We need the piece that closes the narrow end of an actuator housing and holds its end wire. Nine a year, indoors.

Datum: the point where the wire enters, x forward along the wire, z up.
- Two 2 mm side plates pass at y = ±21.9 at x = 0 and diverge forward, each at 30° to x. Each has two 4.5 mm holes, square to the plate, at x = 16.2, y = ±31.2, z = ±6.
- The wire is 4 mm thick and reaches x = 20. A groove for an M4 dog-point screw, which comes from above, lies at x = 16.
- A hardened bush guides the wire at the mouth: shank 8 mm, 5.5 mm long, head outside.
- A circuit board lies flat at z = -10. A switch box sits on top. Both are held by M3 screws at x = 18, y = ±13.
- Cables begin at x = 31.

Load: 115 N along x either way, acting 17 mm above the wire.

The load tilts the wire with 115 x 17 = 2.0 N m, and over 20 mm of bore that is a couple of about 100 N. A solid block takes this easily. At nine a year I mill it from 6061, which also holds threads.

The outline is a wedge whose flanks lie flat on the two plates, 24 mm long and 20 mm high, so the board and the box each get a flat face. Two M4 threads run 9 mm deep into each flank, square to it.

The wire's bore is 4.1 mm and ends blind at 20 mm, so a push goes into solid metal. A pull goes into the dog screw, in an M4 thread at 16 mm. At the mouth the bore opens to 8 mm for 6.5 mm, which leaves 1 mm beyond the bush's shank. The hardened bush is there because the wire's edge load would bruise bare aluminium.

Two M3 threads go right through, so one hole serves the screws from above and from below.

CAD program (build123d, mm):

```python
"""Tail block. The brief's datum, where the wire enters, lies at x = 21, y = 0, z = -17 here; the axes point the same way."""

from math import cos, radians, sin, tan
from build123d import *

LEAD_IN = 0.4
AXIS_DROP = 17  # the wire lies so far under the line of the load, which is at z = 0 here
SHEET_BEND_R = 2
INNER_Y = 66
KINK_X = 98
TAIL_ANGLE = 30
TAIL_H = 20
TAIL_X, TAIL_BLOCK_L = 21, 24
TAIL_SCREW_S, TAIL_SCREW_DZ = 69, 6  # along the folded tail, and either side of its middle; four M4 on bare faces hold 11 N m
BLOCK_HOLES = [(39, 13), (39, -13)]
BOARD_TOP = -AXIS_DROP - TAIL_H / 2
WIRE_IN = 20
WIRE_BORE = 4.1
GROOVE_AT = 4
WIRE_SCREW_IN = WIRE_IN - GROOVE_AT
WIRE_BUSH_D = 8
WIRE_BUSH_L = 5.5


def rearward(x, y=0, z=0):
    return Pos(x, y, z) * Rot(0, -90, 0)


def tail_face(side):
    """The inner face of a plate's folded tail: x runs aft along it from the fold, z out of the housing."""
    a = radians(TAIL_ANGLE)
    fold = (KINK_X - SHEET_BEND_R * sin(a), side * (INNER_Y - SHEET_BEND_R * (1 - cos(a))), -AXIS_DROP)
    return Plane(fold, (-cos(a), -side * sin(a), 0), (-sin(a), side * cos(a), 0))


def tail_screws(side, out=0):
    return [tail_face(side).location * Pos(TAIL_SCREW_S, s * TAIL_SCREW_DZ, out) for s in (1, -1)]


def mirrored(half):
    """An anticlockwise outline from its left half."""
    return [(x, -y) for x, y in half] + half[::-1]


def tail_block_outline():
    fold = tail_face(1).origin
    return mirrored([(x, fold.Y - (fold.X - x) * tan(radians(TAIL_ANGLE))) for x in (TAIL_X, TAIL_X + TAIL_BLOCK_L)])


TAIL_SCREW_DEPTH = 9


def tail_wedge():
    with BuildPart() as block:
        with BuildSketch(Plane.XY.offset(BOARD_TOP)):
            Polygon(*tail_block_outline(), align=None)
        extrude(amount=TAIL_H)
        with Locations(*BLOCK_HOLES):
            Hole(1.5)
        with Locations(*tail_screws(1), *tail_screws(-1)):
            Hole(2, TAIL_SCREW_DEPTH)
    return block.part


wedge = tail_wedge()
with BuildPart() as block:
    add(wedge)
    with Locations(rearward(TAIL_X, 0, -AXIS_DROP)):
        Hole(WIRE_BORE / 2, WIRE_IN)
        CounterSinkHole(WIRE_BUSH_D / 2, WIRE_BUSH_D / 2 + LEAD_IN, WIRE_BUSH_L + 1, 90)
    with Locations((TAIL_X + WIRE_SCREW_IN, 0, -AXIS_DROP)):
        Hole(2)

result = block.part
```
